A liquid handler's probe holder rides outside a closed housing, and its carriage runs inside. This part links them through a slot.

- Datum: the slot's centre line, the carriage's front face, and the level of the holder's seat.
- Carriage, 37.5 wide: a rib 7 mm wide, from 0 to 63.5 up, with M3 threads at 32 and 55 up.
- Housing wall: 1 to 4 mm forward. The slot is 10.5 wide with round ends; at the top of the stroke its upper end is 64 above the seat.
- Holder, 11.5 wide: hangs under the seat on one M4 screw, 8.5 forward, which reaches 8.5 mm up past the seat. A 2 mm high step on it bears on a face 13 forward.
- A 1.4 mm coaxial lead runs down the right side and is tied at 48 up with a 2.5 mm cable tie.
- Load: 44 N upward at the probe, 18.5 forward.
- Ethanol wiping, solvent drips.
- 400 a year.

Carriage and holder are both wider than the slot, so the link between them must be a separate piece that goes in from the front. It is a 6061 bar of 9.5 x 13 x 61 mm, milled and counterbored from the front, then faced, with the other holes drilled in a jig. It is anodised.

The width leaves 0.5 mm a side in the slot. At the top of the stroke square upper corners would just touch the slot's round end, so they have a 3 mm radius.

Piercing pries the lower end off the carriage with 44 x 18.5 = 814 N mm. About the top edge, 29 mm above the lower M3 screw, that is 28 N in this screw. 

The flat bottom and front face seat the holder and keep it from turning on its single screw. That screw has an M4 thread about 9.5 mm deep. Of two 3.2 mm cross holes, the upper one takes the lead's tie; the lower one is spare.

CAD program (OpenSCAD, mm):

```openscad
// Mounting block. The origin lies on the slot's centre line, 4 forward of the carriage's
// front face and 215 below the holder's seat; forward is -Y and up is +Z.

$fn = 96;
eps = 0.01;

// M4 thread
PITCH = 0.7;
CORE = 3.3;

// M3 cap screws
CLEARANCE = 3.4;
COUNTERBORE = 6.2;

RIB_FRONT = 4;
RIB_BOTTOM = 215;
BODY_TOP = 276;
MOUNT_W = 9.5;
MOUNT_FRONT = -9;
FILLET_R = 3;

MOUNT_SCREW_GRIP = 9.5;
MOUNT_SCREW_Z = [247, 270];
HOLDER_SCREW_M = 4;
HOLDER_SCREW_LENGTH = 30;
HOLDER_SCREW_GRIP = 21.5;
CROSS_HOLE_D = 3.2;
CROSS_HOLE_Y = -3;
CROSS_HOLE_Z = [240, 263];

// Upright block with its two upper side edges rounded
module body() {
    translate([0, RIB_FRONT, 0])
        rotate([90, 0, 0])
            linear_extrude(RIB_FRONT - MOUNT_FRONT)
                hull() {
                    translate([-MOUNT_W / 2, RIB_BOTTOM])
                        square([MOUNT_W, BODY_TOP - RIB_BOTTOM - FILLET_R]);
                    for (s = [-1, 1])
                        translate([s * (MOUNT_W / 2 - FILLET_R), BODY_TOP - FILLET_R])
                            circle(FILLET_R);
                }
}

// Clearance hole from the back, counterbored for the head at the front
module mount_screw_hole() {
    translate([0, RIB_FRONT + eps, 0])
        rotate([90, 0, 0])
            cylinder(d = CLEARANCE, h = RIB_FRONT - MOUNT_FRONT + 2 * eps);
    translate([0, RIB_FRONT - MOUNT_SCREW_GRIP, 0])
        rotate([90, 0, 0])
            cylinder(d = COUNTERBORE, h = RIB_FRONT - MOUNT_SCREW_GRIP - MOUNT_FRONT + eps);
}

// Threaded hole, upward from z = 0, with the core drilled deeper
module thread(m, depth) {
    translate([0, 0, -eps]) {
        cylinder(d = m, h = depth + eps);
        cylinder(d = CORE, h = depth + 2 * PITCH + eps);
    }
}

difference() {
    body();

    for (z = MOUNT_SCREW_Z)
        translate([0, 0, z])
            mount_screw_hole();

    translate([0, MOUNT_FRONT / 2, RIB_BOTTOM])
        thread(HOLDER_SCREW_M, HOLDER_SCREW_LENGTH - HOLDER_SCREW_GRIP + 1.5 * PITCH);

    for (z = CROSS_HOLE_Z)
        translate([0, CROSS_HOLE_Y, z])
            rotate([0, 90, 0])
                cylinder(d = CROSS_HOLE_D, h = MOUNT_W + 2 * eps, center = true);
}
```
